- Closes the hollow displacer of a hot-air engine and fixes it to its rod.
- Datum: the displacer's mouth, on its axis.
- Displacer: aluminium, 12.4 mm outside, with a 10.8 mm seat 5 mm deep.
- Rod: stainless, with a 3.02 mm spigot 5 mm long, knurled over the 2 mm next to its shoulder, and a 3.96 mm shoulder, which must end up 1 mm outside the mouth.
- The joint must be airtight, since air leaking in and out of the hollow would weaken the engine.
- Air trapped inside can reach 1 bar above its surroundings when hot, a push of about 9 N. Reversing the displacer at 1,500 rpm adds 0.6 N.
- It passes through a 13.4 mm glass bore without touching.
- Quantity: 10,000 a year.

Two press fits do the sealing and the holding, with no glue to fail in the heat. In each, a plain land seals and a knurl behind it holds. The plug is turned from aluminium 6061, the same metal as the displacer, so the outer fit doesn't loosen as both warm.

The spigot is 10.835 mm across, 0.035 mm tight in its seat. It is 4 mm long in a 5 mm seat, so the rim always lands first. A 0.3 mm chamfer starts it straight. The 2 mm next to the rim is knurled, so the plain land goes in first, into an unmarked seat. The program draws the knurl plain.

The rim is 12.4 mm across and 1 mm thick. It is flush with the displacer's outside, keeps the same 0.5 mm gap to the glass, and puts the rod's shoulder at its set distance.

The 3 mm bore runs through the full 5 mm and grips the rod's spigot by 0.02 mm. The steel grows less than the aluminium, by about 0.002 mm for 100 °C at this size, so the grip remains.

CAD program (CadQuery, mm):

```python
"""Displacer plug."""

import cadquery as cq

CAN_D = 12.4
CAN_SEAT = 10.8
PLUG_D, PLUG_L, PLUG_RIM = CAN_SEAT + 0.035, 4, 1
ROD_SPIGOT = 3

# Shuts the displacer and grips its rod; the spigot's knurl, 2 mm long next to the rim, is drawn plain
plug = (
    cq.Workplane("XY")
    .circle(PLUG_D / 2)
    .extrude(-PLUG_L)
    .faces("<Z")
    .edges()
    .chamfer(0.3)
    .union(cq.Workplane("XY").circle(CAN_D / 2).extrude(PLUG_RIM))
    .cut(
        cq.Workplane("XY", origin=(0, 0, -PLUG_L))
        .circle(ROD_SPIGOT / 2)
        .extrude(PLUG_L + PLUG_RIM)
    )
)

result = plug
```
